The tail boom of a 7 kg model aeroplane is held in a socket by two cross frames 70 mm apart. This is the forward one. The boom's axis is the datum: x sideways, z up.

Requirements:
- Hold the socket, 29 mm in diameter. It is fitted from the front, and its two keys, 8 mm wide and reaching to z = ±19, must pass through.
- Pass the load to two side plates, 3 mm thick with inner faces at x = ±39. An arm of each, from z = −20 to 20, runs on through the frame.
- Carry 430 N up or down from the socket in a tail-wheel landing.
- Fit the pod shell, whose inside here is about 140 mm wide and 164 mm high. Glass tape 0.4 mm thick lines its side seams, 10 mm above and below z = 0.
- Let two 4.5 mm power leads through at x = 53, z = −29 and −35.
- 200 needed a year.

The load runs from a round socket to two upright plates 81 mm apart, all in one plane, so a flat sheet does it: 3 mm plywood, cut by laser.

The bore is 29.2 mm. An upright slot 8.1 mm wide and 38.2 mm high crosses it so that the keys slip through. That slot removes the top and bottom of the bore, leaving about 21 mm of bearing width: 430 / (21 × 3) = 7 MPa, which plywood bears along its plies.

Slots of 3.2 x 40.2 mm take the side plates' arms. Between the large windows above and below, a band 68 mm high stays round the socket from slot to slot, because that is where the load passes.

The sides are cut flat at x = ±68.7 to clear the seam tape. Windows 13 x 24 mm pass the power leads. There is one on each side, so the frame fits with either face forward.

The part in build123d (millimetres):

```python
"""Boom frame, lying flat about z = 0 with the boom's axis at the origin: x sideways, y up (the brief's z)."""

import math
from bisect import bisect
from itertools import accumulate
from build123d import *

GLUE = 0.1
PLAY = 0.2
POD = [
    (58, 38, -44, 34, 2.1),
    (68, 52, -64, 47, 2.4),
    (85, 64, -81, 58, 2.8),
    (110, 73, -93, 68, 3.1),
    (150, 80, -101, 78, 3.3),
    (210, 85, -105, 85, 3.3),
    (300, 88, -107, 90, 3.3),
    (450, 88, -107, 94, 3.3),
    (560, 85, -104, 95, 3.2),
    (630, 76, -90, 88, 3),
    (700, 57, -64, 66, 2.7),
    (770, 34, -36, 37, 2.3),
    (830, 16, -16, 16, 2),
    (840, 13, -13, 13, 2),  # run-out of the mould
]
WALL, DRAFT = 1, 1.5
SHELL_GAP, CROWN_GAP = 0.12, 0.4  # bond lines of the frames: in the lower shell; under the upper one, which is bedded on thickened epoxy
TAPE_W = 20
TAPE_T = 0.4
PLY = 3
BAY_HALF = 39
BOOM_FRAME_Y = 650
BOOM_ARM = 40
ROOT_X = 116
JOINER_Y = 450
SOCKET_D = 29
SOCKET_KEY = (8, 19, 44)
sin = lambda a: math.sin(math.radians(a))
cos = lambda a: math.cos(math.radians(a))
tan = lambda a: math.tan(math.radians(a))


def across(y, x=0, z=0):
    """The plane across the aircraft at station y; its normal points forward."""
    return Plane((x, y, z), x_dir=(1, 0, 0), z_dir=(0, -1, 0))


def pod_row(y):
    """The pod's row at any station, on curves that never overshoot the given ones."""
    rates = [[(v - u) / (b[0] - a[0]) for u, v in zip(a, b)] for a, b in zip(POD, POD[1:])]
    slopes = [rates[0], *([2 * p * q / (p + q) if p * q > 0 else 0 for p, q in zip(a, b)] for a, b in zip(rates, rates[1:])), rates[-1]]
    k = min(max(bisect([row[0] for row in POD], y) - 1, 0), len(POD) - 2)
    h = POD[k + 1][0] - POD[k][0]
    t = (y - POD[k][0]) / h
    return [(1 + 2 * t) * (1 - t) ** 2 * a + t * (1 - t) ** 2 * h * p + t * t * (3 - 2 * t) * b + t * t * (t - 1) * h * q
            for a, b, p, q in zip(POD[k], POD[k + 1], slopes[k], slopes[k + 1])][1:]


def pod_size(y, inset=0.0):
    """Half width, keel, crown and fullness, inset square to the skin."""
    row, behind = pod_row(y), pod_row(y + 0.1)
    return [*(row[i] + way * inset * math.hypot(1, (behind[i] - row[i]) / 0.1) for i, way in enumerate((-1, 1, -1))), row[3]]


def pod_arch(y, side, inset=0.0):
    """The upper (1) or lower (-1) half of the pod's section, from +x to -x."""
    half, keel, crown, n = pod_size(y, inset)
    high = crown if side > 0 else keel
    lean = tan(DRAFT) * abs(high)
    turns = [k * 180 / 400 for k in range(401)]
    rise = [abs(sin(t)) ** (2 / n) if 0 < t < 180 else 0 for t in turns]
    fine = [Vector((half - lean * r) * math.copysign(abs(cos(t)) ** (2 / n), cos(t)), y, high * r) for t, r in zip(turns, rise)]
    run = [0, *accumulate((b - a).length for a, b in zip(fine, fine[1:]))]
    spots = [(bisect(run, s := run[-1] * k / 12) - 1, s) for k in range(1, 12)]
    points = [fine[0], *(fine[i] + (fine[i + 1] - fine[i]) * ((s - run[i]) / (run[i + 1] - run[i])) for i, s in spots), fine[-1]]
    ways = [Vector(-lean, 0, way * high).normalized() * (run[-1] / 12) for way in (1, -1)]
    return Edge.make_spline(points, ways, parameters=list(range(13)), scale=False)


def seen_in(plane, shape):
    """A face or point that lies in a plane, in that plane's own x and y."""
    local = plane.to_local_coords(shape)
    return (local.X, local.Y) if isinstance(local, Vector) else local


def windows(*boxes, r=6, mode=Mode.SUBTRACT):
    """Round-cornered rectangles (x0, x1, y0, y1) in the current sketch."""
    for x0, x1, y0, y1 in boxes:
        with Locations(((x0 + x1) / 2, (y0 + y1) / 2)):
            if r:
                RectangleRounded(abs(x1 - x0), abs(y1 - y0), r, mode=mode)
            else:
                Rectangle(abs(x1 - x0), abs(y1 - y0), mode=mode)


def holes(d, *spots):
    with Locations(*spots):
        Circle(d / 2, mode=Mode.SUBTRACT)


def around(x, y, w, h):
    return (x - w / 2, x + w / 2, y - h / 2, y + h / 2)


def frame_outline(y, thick=PLY):
    """The shell's inside at the frame's narrower face."""
    y = min((y, y + thick), key=lambda at: sum(map(abs, pod_size(at)[:3])))
    upper, lower = pod_arch(y, 1, WALL + CROWN_GAP), pod_arch(y, -1, WALL + SHELL_GAP)
    return seen_in(across(y), Face(Wire([upper, Edge.make_line(upper @ 1, lower @ 1), lower, Edge.make_line(lower @ 0, upper @ 0)])))


def side_slots(zs, length, wider=0.0):
    windows(*[around(s * (BAY_HALF + (PLY + wider) / 2), z, PLY + PLAY + wider, length + PLAY) for s in (1, -1) for z in zs], r=0)


def tape_reliefs(y):
    """Flats on the frame at station y, past which the seam tape rises with the lower shell."""
    half, _, crown, n = pod_size(y + PLY * (y > JOINER_Y), WALL + CROWN_GAP + TAPE_T)
    flat = (half - tan(DRAFT) * TAPE_W / 2) * (1 - (TAPE_W / 2 / crown) ** n) ** (1 / n)
    windows(*[(s * flat, s * ROOT_X, -crown, crown) for s in (1, -1)], r=0)


def socket_seat():
    """Hole for the boom socket, with the ways for its keys."""
    holes(SOCKET_D + PLAY, (0, 0))
    windows(around(0, 0, SOCKET_KEY[0] + GLUE, 2 * SOCKET_KEY[1] + PLAY), r=0)


with BuildPart() as frame:
    with BuildSketch():
        add(frame_outline(BOOM_FRAME_Y))
        side_slots((0,), BOOM_ARM)
        socket_seat()
        tape_reliefs(BOOM_FRAME_Y)
        windows((-38, 38, 34, 68), (-38, 38, -68, -34), r=14)
        windows(*[(s * 47, s * 60, -44, -20) for s in (1, -1)], r=5)  # the power leads, on either side
    extrude(amount=PLY / 2, both=True)

result = frame.part
```
